- Holds seven contacts in the nose of a car charging connector, and keeps the nose in its handle.
- Datum: the rear face of the nose, on its axis; y down, in mm.
- Power contacts at (0, 0) for earth and (±16, 0), (±8, 13.9) live; pilots at (±8, -11.2). Their collars end 4.5 in front of the datum, in bores 10.3 and 6.8 across. Their crimp barrels, 6 and 3.2 across, end 5 behind it.
- Two 2.9 x 9.5 screws at (0, ±19), heads 5.5 across.
- Handle: an inner rib with a 48.2 bore lies just in front of the datum. A pull on the cable draws it back with 200 N.
- Live metal must keep 5.5 in air from other metal.
- Room behind the datum: 25 above the axis, 30 to the sides and below, but for two of the handle's screw posts. These are 9 across, centred at x = ±24 and 13 behind the datum, and run down from the height of the axis.
- 20,000 a year.

One plate can do both jobs: press the collars home and catch the handle's rib. It is 3.5 mm thick and 56 mm across, so it overlaps the rib by 3.9 mm, with a flat on top where the room ends.

Seven sleeves reach 4.5 mm forward to the collars. The crimp barrels pass through them.

The 200 N bears on the rim, and the screws hold the middle. Half of it, acting about 16.6 mm from the line through the screws, gives 1,660 Nmm. On the 39 mm of plate left between the holes, that is 21 MPa, which suits glass-filled PA6 and a moulding.

The lower live barrels come within 3.7 mm of a screw's head, too close. So each live contact gets a shroud that stands 5.5 mm out behind the plate, 4 mm past the barrel's end. The path then runs out over the shroud's lip and back. The shrouds at (±16, 0) clear the handle's screw posts by 0.6 mm, so they have no room to grow. Earth and pilots need none.

The part in build123d (millimetres):

```python
"""Retainer."""

import math
from build123d import *

DRAFT = 1
LIVE_PINS = {"N": (-16, 0), "L1": (16, 0), "L2": (8, 13.9), "L3": (-8, 13.9)}
POWER_PINS = {"PE": (0, 0), **LIVE_PINS}
PILOT_PINS = {"CP": (8, -11.2), "PP": (-8, -11.2)}  # flat up, the face reads CP PP / L1 PE N / L2 L3
POWER = dict(pin=6, tube=13.8, sleeve=8, collar=10, barrel=6, wire=3.8, front=24)
PILOT = dict(pin=3, tube=9.3, sleeve=4, collar=6.5, barrel=3.2, wire=1.3, front=15.5)
COLLAR_L = 4.5
SHROUD = 5.5
SPIGOT_D = 48
SPIGOT_L = 9
RETAINER_T = 3.5
NOSE_SCREWS = [(0, -19), (0, 19)]
UP = (Align.CENTER, Align.CENTER, Align.MIN)
CUT = Mode.SUBTRACT


def under(x, y, z):
    return Location((x, y, z), (180, 0, 0))


def pegs(places, d, length, draft=DRAFT, mode=Mode.ADD):
    """Round bosses or cored holes, d across where they start; a negative draft widens them."""
    with Locations(*places):
        if draft:
            Cone(d / 2, d / 2 - length * math.tan(math.radians(draft)), length, align=UP, mode=mode)
        else:
            Cylinder(d / 2, length, align=UP, mode=mode)


def flatted(d, flat, r, rise=0):
    """The type 2 outline: a circle with a flat on its upper side."""
    with BuildSketch(Plane.XY.offset(rise)) as s:
        Circle(d / 2)
        with Locations((0, -flat)):
            Rectangle(d, d, align=(Align.CENTER, Align.MAX), mode=CUT)
        fillet(s.vertices().group_by(Axis.Y)[0], r)
    return s.sketch


with BuildPart() as p:
    extrude(flatted(56, SPIGOT_D / 2, 10), -RETAINER_T)
    pegs([under(*at, -RETAINER_T) for at in LIVE_PINS.values()], POWER["barrel"] + 3.6, SHROUD, 0.5)
    for pins, c in ((POWER_PINS.values(), POWER), (PILOT_PINS.values(), PILOT)):
        pegs(pins, c["collar"] + 0.1, SPIGOT_L - COLLAR_L, 0.5)
        pegs([(*at, -RETAINER_T - SHROUD) for at in pins], c["barrel"] + 0.7, SPIGOT_L + RETAINER_T + SHROUD, 0.5, CUT)
    pegs([under(*at, 0) for at in NOSE_SCREWS], 3.2, RETAINER_T, 0, CUT)

result = p.part
```
